- Ends the swing of a steel arm softly inside the hip pod of a walking exoskeleton.
- The arm is 3 mm thick. Its flat edge lies 0.7 to 3.7 mm below the pod's seam and meets the pad squarely, 31.5 mm from the hip axis at one end of the swing and 35 at the other. One shape serves both.
- The aluminium base will have a pocket cast to suit the pad. It holds all but the front 2 mm and is open toward the seam, so the pad is glued in. Room for the pad: 14 mm along the arm, 7 in the direction of swing, and 6.5 down from the seam.
- About 4 N m at the hip must be taken within 3° of give, before the arm reaches metal.
- Grease from the mechanism gets on it.
- 40,000 a year.

At 31.5 mm, 4 N m is 127 N, and 3° is 1.6 mm of travel. That just fits within the 2 mm left free of the pocket, whose wall ends 7 mm further out: at 38.5 mm, 3° is 2.0 mm. At the other end of the swing it does not: the arm reaches the wall's outer end, at 42 mm, after 2.7°. By then it has pressed 1.7 mm into the middle of the pad. So the rubber must take its load within about 1.6 mm at both ends. The arm's 3 mm edge presses on a face 9 mm wide, so the rubber sees 127/27 = 4.7 MPa, which a solid block can take in passing. Grease rules out natural rubber, so it is NBR. The sheet must be 80 Shore A, with a modulus of about 9.3 MPa. A column of it only as big as the arm's edge would be squeezed to 0.675 of its 5 mm, as 9.3/3 × (1/0.675² − 0.675) = 4.7 MPa. That is 1.6 mm, and the rubber around the column shares the load and makes it less. A softer sheet could let the arm reach metal.

The outline is a dovetail: 9 mm wide at the face, 10.5 at the back and 5 deep. A greasy arm that sticks to the pad and pulls away cannot draw it out. Corners are R0.5.

The height is simply the sheet's thickness, 6 mm, which covers the arm's edge with rubber to spare above and below. One cut through the sheet then makes the whole part, and no rubber mould is needed.

CAD program (build123d, mm):

```python
"""Stop pad. x runs from the face that the arm meets into the pocket, y along the arm, z up toward the pod's seam.

z = 0 is the pad's underside, 6.2 mm below the seam.
"""

import math
from build123d import *

STOP_PAD = (9, 10.5, 5)
STOP_PAD_H = 6


def sin(degrees):
    return math.sin(math.radians(degrees))


def cos(degrees):
    return math.cos(math.radians(degrees))


def tan(degrees):
    return math.tan(math.radians(degrees))


def polar(length, degrees):
    return Vector(length * cos(degrees), length * sin(degrees))


def bearing(way):
    return math.degrees(math.atan2(way.Y, way.X))


class Course:
    """A line in plan: straights (a length) and arcs (radius, degrees; positive turns left)."""

    def __init__(self, start, heading, moves):
        self.start, self.heading, self.moves = start, heading, moves
        self.lengths = [m[0] * math.radians(abs(m[1])) if isinstance(m, tuple) else m for m in moves]
        self.length = sum(self.lengths)

    @classmethod
    def through(cls, corners, radii):
        """From the first corner to the last, with a radius at each one between."""
        ways = [b - a for a, b in zip(corners, corners[1:])]
        turns = [(bearing(b) - bearing(a) + 180) % 360 - 180 for a, b in zip(ways, ways[1:])]
        cuts = [0, *(r * tan(abs(turn) / 2) for r, turn in zip(radii, turns)), 0]
        moves = [ways[0].length - cuts[1]]
        for k, arc in enumerate(zip(radii, turns), 1):
            moves += [arc, ways[k].length - cuts[k] - cuts[k + 1]]
        return cls(corners[0], bearing(ways[0]), moves)

    def at(self, run, aside=0):
        """The point so far along and so far to the left, and the heading there."""
        point, heading = self.start, self.heading
        for move, length in zip(self.moves, self.lengths):
            step = min(run, length)
            if isinstance(move, tuple):
                turn = move[1] * step / length
                point, heading = point + polar(2 * move[0] * sin(abs(turn) / 2), heading + turn / 2), heading + turn
            else:
                point += polar(step, heading)
            run -= step
        return point + polar(aside, heading + 90), heading

    def edges(self, aside=0):
        edges, run = [], 0
        for move, length in zip(self.moves, self.lengths):
            a, middle, b = (self.at(run + length * share, aside)[0] for share in (0, 0.5, 1))
            edges.append(Edge.make_three_point_arc(a, middle, b) if isinstance(move, tuple) else Edge.make_line(a, b))
            run += length
        return edges

    def ribbon(self, right, left):
        """The face between two lines beside the course."""
        ends = [Edge.make_line(self.at(run, right)[0], self.at(run, left)[0]) for run in (0, self.length)]
        face = Face(Wire(self.edges(right) + self.edges(left) + ends))
        return face if face.normal_at().Z > 0 else -face

    def across(self, run):
        """The upright plane across the course: x to the left, y up."""
        point, heading = self.at(run)
        return Plane(point, x_dir=polar(1, heading + 90), z_dir=polar(1, heading))


def outline(corners):
    """The edges through corners (x, y, radius)."""
    points = [Vector(x, y) for x, y, _ in corners]
    start = points[0] + (points[-1] - points[0]).normalized() * corners[0][2] * tan((points[0] - points[-1]).get_angle(points[1] - points[0]) / 2)
    course = Course.through([start, *points, start], [r for _, _, r in corners])
    return Course(start, course.heading, course.moves[1:]).edges()


def rounded(corners):
    face = Face(Wire(outline(corners)))
    return face if face.normal_at().Z > 0 else -face


def stop_pad_outline(grow=0):
    face, back, depth = STOP_PAD
    return [(-grow, -face / 2 - grow, 0.5), (depth + grow, -back / 2 - grow, 0.5), (depth + grow, back / 2 + grow, 0.5), (-grow, face / 2 + grow, 0.5)]


with BuildPart() as pad:
    extrude(rounded(stop_pad_outline()), STOP_PAD_H)

result = pad.part
```
